- 1,200 a year, for a rotary mower in sand and wet grass.
- Job: the pivot on which a swinging knife hangs under its bar, and the piece that carries the knife's pull into the bar.
- Datum: the bar's underside, z = 0, on the pivot's axis.
- Bar: 6 mm thick, with a reamed 14 mm hole.
- Knife: 4 mm thick at the pivot, with a 21 mm hole. It must swing freely while the bolt is tight.
- An M10 bolt comes from below, with a head 6.4 mm high; its nut sits on top of the bar.
- The cut runs at z = -16, and the bolt's head must stay above it.
- Load: 3.8 kN outward at 3,000 rpm, plus blows from stones.

The bolt should only clamp, so the bush takes the side load. A spigot of 13.95 mm fits the bar's reamed hole. It is 5 mm long in a 6 mm bar, so the nut pulls the bar onto the shoulder and never lands on the spigot. With the 10.2 mm bore, 71 mm² of spigot carries 3.8 kN at 53 MPa in shear.

The nut is a flange lock nut M10 of class 10. A plain one has too little to sit on: it is 16 mm across flats over a 14 mm hole, which leaves a rim of 1 mm, or 47 mm². A class 10.9 bolt pulls with about 43 kN, so the rim would see over 900 MPa, more than the bar's S355 bears, and the nut would sink in and lose its clamp. The flange bears out to 19.6 mm, which gives 148 mm² and 290 MPa, and S355 bears that. The nut is 13.5 mm high, so a bolt 30 mm long stands 3 mm out of it, two full pitches past the nylon ring.

The knife turns on a shoulder of 20.2 mm diameter and 4.5 mm length, which leaves 0.5 mm of play for a 4 mm knife. A flange of 32 mm holds it up. The flange is 3 mm thick, so the bolt's head ends at z = -13.9, above the cut.

I turn it from 42CrMo4 and harden it to 45 HRC, since the knife hammers and rubs here with sand in between. Zinc flake protects it.

CAD program (build123d, mm):

```python
"""Knife bush. Here z = 0 is the flange's underside; the bar's underside, the datum, lies at z = 7.5."""

from build123d import *

KNIFE_BUSH_D, KNIFE_BUSH_L, KNIFE_BUSH_FLANGE_D, KNIFE_BUSH_FLANGE_T, KNIFE_BUSH_BORE = 20.2, 4.5, 32, 3, 10.2
KNIFE_SPIGOT_D = 13.95  # for the bar's 14 mm hole, which takes a flange nut to span it
KNIFE_SPIGOT_L = 5


def half_section(points):
    """Half the section of a round piece, from (radius, z) points, to revolve about z."""
    return Face(Wire.make_polygon([(r, 0, z) for r, z in points]))


def top_hat(d, length, flange_d, flange_t, bore):
    """Half the section of a flanged sleeve that stands on its flange."""
    top = flange_t + length
    return half_section([(bore / 2, 0), (flange_d / 2, 0), (flange_d / 2, flange_t), (d / 2, flange_t), (d / 2, top - 0.4), (d / 2 - 0.4, top), (bore / 2, top)])


with BuildPart() as bush:
    revolve(top_hat(KNIFE_SPIGOT_D, KNIFE_BUSH_L + KNIFE_SPIGOT_L, KNIFE_BUSH_FLANGE_D, KNIFE_BUSH_FLANGE_T, KNIFE_BUSH_BORE), Axis.Z)
    revolve(top_hat(KNIFE_BUSH_D, KNIFE_BUSH_L, KNIFE_BUSH_FLANGE_D, KNIFE_BUSH_FLANGE_T, KNIFE_BUSH_BORE), Axis.Z)  # the knife swings on this shoulder

result = bush.part
```
